- Long upright member in the welded carriage of a floor-track robot. Two per carriage, 800 a year.
- Datum: its mid-length, at the underside of the carriage's top plate, which rests on it.
- It stands on two cross plates whose upper faces lie 132 mm below the datum. They are 200 mm wide along the member, centred 470 mm either side of the datum.
- End plates close the frame, with inner faces 620 mm either side of the datum.
- Upright ribs meet both its flanks at ±470 mm.
- Load: up to 40 kN downwards at mid-length, with the robot stretched out over this side and braking.
- Indoors, with fibre dust. Fitters reach in past its edges, and cables run nearby.

The neighbours leave a space 1,240 mm long and 132 mm high. What remains to choose is the section.

I treat the member as a beam on supports 940 mm apart, without help from the top plate: 40 kN × 0.94 m / 4 = 9.4 kNm. A flat plate 20 mm thick has a section modulus of 20 × 132² / 6 = 58,100 mm³, so the stress is 162 MPa. S235 carries that, and the welded top plate lowers it further.

S235 also welds without preheating at this thickness. The plate is laser-cut as a plain rectangle. Square ends butt against the end plates, and no openings weaken the middle, where bending is greatest. All edges round both faces are broken 0.3 mm for hands and cables. It is painted with the finished frame.

The model, in build123d:

```python
"""Frame side.

X runs along the member, Y points up and Z goes through its thickness.
The origin is at mid-length and mid-height, 66 mm below the brief's datum, on one flank.
"""

import math
from collections import namedtuple
from build123d import *

FOOT = 460  # floor to the robot's foot
CENTRE = (0, 0)
EDGE_BREAK = 0.3  # on cut edges that a hand or a hose meets
BEAM = (120, 180, 12)
SLEEPER = (1080, 200, 20)
RAIL_PITCH = 105
RUNNER = (120, 140, 60)
RAIL_STRIP, SHOULDER = (70, 15 * RAIL_PITCH, 25), 5  # seats of rails, rack and runners are milled this deep after welding, which leaves their shoulders
CROSS_THICK = 25
FOOT_SEAT = 2
CARRIAGE_THICK = 30
FRAME_END = 640
FRAME_PLATE = 20
AXES = {"X": ((0, 1, 0), (0, 0, 1), (1, 0, 0)), "Y": ((1, 0, 0), (0, 0, 1), (0, 1, 0)), "Z": ((1, 0, 0), (0, 1, 0), (0, 0, 1))}
Feature = namedtuple("Feature", "kind name side sizes")
FEATURES = []  # the machined features of the pieces built so far, for their programs


def note(kind, name, side, **sizes):
    FEATURES.append(Feature(kind, name, side, sizes))


def sign(side):
    return -1 if side[0] == "-" else 1


def way(side):
    return Vector(AXES[side[-1]][2]) * sign(side) if isinstance(side, str) else Vector(side).normalized()


def spot(side, at, level):
    """The point at (u, v) across an axis and at a level along it: (y, z) across X, (x, z) across Y, (x, y) across Z."""
    u, v, w = map(Vector, AXES[side[-1]])
    return u * at[0] + v * at[1] + w * level


def facing(side, at=CENTRE, level=0, turn=0):
    """A place whose z points to that side."""
    return Plane(spot(side, at, level), x_dir=spot(side, polar(1, turn), 0), z_dir=way(side)).location


def polar(radius, angle, about=CENTRE):
    return (about[0] + radius * math.cos(math.radians(angle)), about[1] + radius * math.sin(math.radians(angle)))


def oblong(size, about=CENTRE, radius=0):
    return [(about[0] + i * size[0] / 2, about[1] + j * size[1] / 2, radius) for i, j in ((-1, -1), (1, -1), (1, 1), (-1, 1))]


def rounded(corners):
    """For each corner (u, v) or (u, v, radius): where its arc starts, its middle, and where it ends."""
    points, arcs = [Vector(c[0], c[1]) for c in corners], []
    for k, corner in enumerate(corners):
        here, radius = points[k], corner[2] if len(corner) > 2 else 0
        back, on = (points[k - 1] - here).normalized(), (points[(k + 1) % len(points)] - here).normalized()
        half = math.radians(back.get_angle(on)) / 2
        reach = radius / math.tan(half)
        middle = here + (back + on).normalized() * (radius / math.sin(half) - radius) if radius else here
        arcs.append([(p.X, p.Y) for p in (here + back * reach, middle, here + on * reach)])
    return arcs


def sketch(corners, side="Z", level=0):
    """A face across an axis, through corners that may be rounded."""
    arcs, edges = [[spot(side, p, level) for p in arc] for arc in rounded(corners)], []
    for before, (start, middle, end) in zip(arcs[-1:] + arcs, arcs):
        if (start - before[2]).length > 1e-4:
            edges.append(Edge.make_line(before[2], start))
        if (end - start).length > 1e-4:
            edges.append(Edge.make_three_point_arc(start, middle, end))
    return Face(Wire(edges))


def prism(corners, side, start, end, mode=Mode.ADD):
    extrude(sketch(corners, side, start), abs(end - start), dir=way(side[-1]) * (end - start), mode=mode)


def discs(d, start, end, side="Z", at=(CENTRE,), mode=Mode.ADD):
    with Locations(*[facing(side[-1], p, (start + end) / 2) for p in at]):
        Cylinder(d / 2, abs(end - start), mode=mode)


def break_edges(cuts):
    """Dresses the edges round these cut faces."""
    edges = [edge for face in cuts for edge in face.edges()]
    chamfer([edge for edge in edges if edges.count(edge) == 1], EDGE_BREAK)


def dress_plate():
    """Breaks the cut edges round the top and bottom of a plate or strip."""
    break_edges(faces().filter_by(Axis.Z))


def blank(corners, thickness, holes=(), windows=()):
    """A flat of sheet or plate on z = 0, with its cut holes (d, points) and windows."""
    note("blank", "outline", "Z", corners=corners, thickness=thickness, holes=holes, windows=windows)
    prism(corners, "Z", 0, thickness)
    for d, at in holes:
        discs(d, 0, thickness, "Z", at, Mode.SUBTRACT)
    for window in windows:
        prism(window, "Z", 0, thickness, Mode.SUBTRACT)


BEAM_TOP = SLEEPER[2] + BEAM[1]
RAIL_SEAT = BEAM_TOP + RAIL_STRIP[2] - SHOULDER
RUNNER_TOP, PLATE_TOP = RAIL_SEAT + RUNNER[2], FOOT + FOOT_SEAT
FRAME_FOOT, FRAME_TOP = RUNNER_TOP - SHOULDER + CROSS_THICK, PLATE_TOP - CARRIAGE_THICK

with BuildPart() as side:
    blank(oblong((2 * (FRAME_END - FRAME_PLATE), FRAME_TOP - FRAME_FOOT)), FRAME_PLATE)
    dress_plate()

result = side.part
```
